Between a 700 bar cylinder and its hose coupler we need a connecting piece that also carries a dust cap. x = 0 is the cylinder's port face, a 23 mm spot face sunk 1.5 mm into a 100 mm barrel; x runs outwards.

The port is Rc 3/8 and takes 9 mm of taper thread. The bought coupler has an R 3/8 taper stub, 10.5 long, of which 9 goes in; its own hexagon is 21 across flats.

A soft cap snaps on over the coupler. It needs a ring of 25.5 diameter with a groove of 24.7 diameter, 4 wide, behind it, and a shoulder behind the groove. The cap's tether, a loop 1.6 thick and 24.7 inside, hangs between that shoulder and the barrel and must not slip off.

Both joints are tightened with spanners and sealant. Keep the outer end within x = 45. Weather and oil. 2,000 a year.

Spanner flats and the tether's shoulder can be the same feature, so I start from hexagon bar, 28 mm across flats. It is C45, turned, taper tapped and zinc plated.

The stub is 19 mm long. With 9 mm in the port, the hexagon stands 10 mm off the port face. That leaves room for the tether loop and keeps the spanner off the barrel. The hexagon is 9 mm thick, and its corners hold the loop on.

The nose is 9 mm long: the 4 mm groove, then the 25.5 mm ring with a chamfer that leads the cap on. It is tapped Rc 3/8 for 11 mm, more than the 9 mm the coupler needs.

The thinnest wall is at the groove, 24.7 mm round a 16.66 mm thread. If oil filled the thread, hoop stress would be 70 × (24.7² + 16.66²) / (24.7² − 16.66²) = 187 MPa, which C45 carries. A 6 mm bore joins the two ends.

The model, in OpenSCAD:

```openscad
// Adapter. z = 0 is the hexagon's face toward the cylinder, at x = 10; z runs outwards, as x does.

$fn = 96;

PIPE_THREAD = 16.66;
PIPE_TAPER = 1 / 16;
GAUGE_L = 6.4;
PIPE_L = 11;
STUB_TIP = PIPE_THREAD - GAUGE_L * PIPE_TAPER;
ADAPTER_AF = 28;
ADAPTER_HEX = 9;
ADAPTER_STUB = 19;
ADAPTER_L = 18;
ADAPTER_D = 25.5;
ADAPTER_BORE = 6;
CAP_BORE = ADAPTER_D - 0.8;  // its bead stretches over the adapter's ring and closes into the groove behind
CAP_GROOVE = 4;
CORE_DRILL = 15;
eps = 0.01;

// Revolves an outline of [diameter, z] about Z.
module turned(outline) {
    rotate_extrude()
        polygon([for (p = outline) [p[0] / 2, p[1]]]);
}

// A taper stub that hangs from z = 0.
function pipe_stub(length) = [
    [STUB_TIP - 2, -length],
    [STUB_TIP + PIPE_TAPER, 1 - length],
    [STUB_TIP + length * PIPE_TAPER, 0]
];

ADAPTER_TAIL = concat(pipe_stub(ADAPTER_STUB), [
    [ADAPTER_AF - 1, 0],
    [ADAPTER_AF + 5, 1.5]
]);
ADAPTER_NOSE = [
    [ADAPTER_AF + 5, ADAPTER_HEX - 1.5],
    [ADAPTER_AF - 1, ADAPTER_HEX],
    [CAP_BORE, ADAPTER_HEX],
    [CAP_BORE, ADAPTER_HEX + CAP_GROOVE],
    [ADAPTER_D, ADAPTER_HEX + CAP_GROOVE],
    [ADAPTER_D, ADAPTER_L - 1],
    [ADAPTER_D - 2, ADAPTER_L]
];

// A taper thread's hole that goes up from z = 0, with its drill point.
module tapped(d, length, depth) {
    core = CORE_DRILL;
    turned([
        [0, -1],
        [d, -1],
        [d, 0],
        [d - length * PIPE_TAPER, length],
        [core, length],
        [core, depth],
        [0, depth + 0.3 * core]
    ]);
}

module hexagon(af, z, height) {
    translate([0, 0, z])
        cylinder(d = af / cos(30), h = height, $fn = 6);
}

module adapter() {
    difference() {
        intersection() {
            hexagon(ADAPTER_AF, -ADAPTER_STUB - eps, ADAPTER_STUB + ADAPTER_L + 2 * eps);
            turned(concat(
                [[ADAPTER_BORE, -ADAPTER_STUB]],
                ADAPTER_TAIL,
                ADAPTER_NOSE,
                [[ADAPTER_BORE, ADAPTER_L]]
            ));
        }
        translate([0, 0, ADAPTER_L])
            rotate([180, 0, 0])
                tapped(PIPE_THREAD, PIPE_L, PIPE_L + 3);
    }
}

adapter();
```
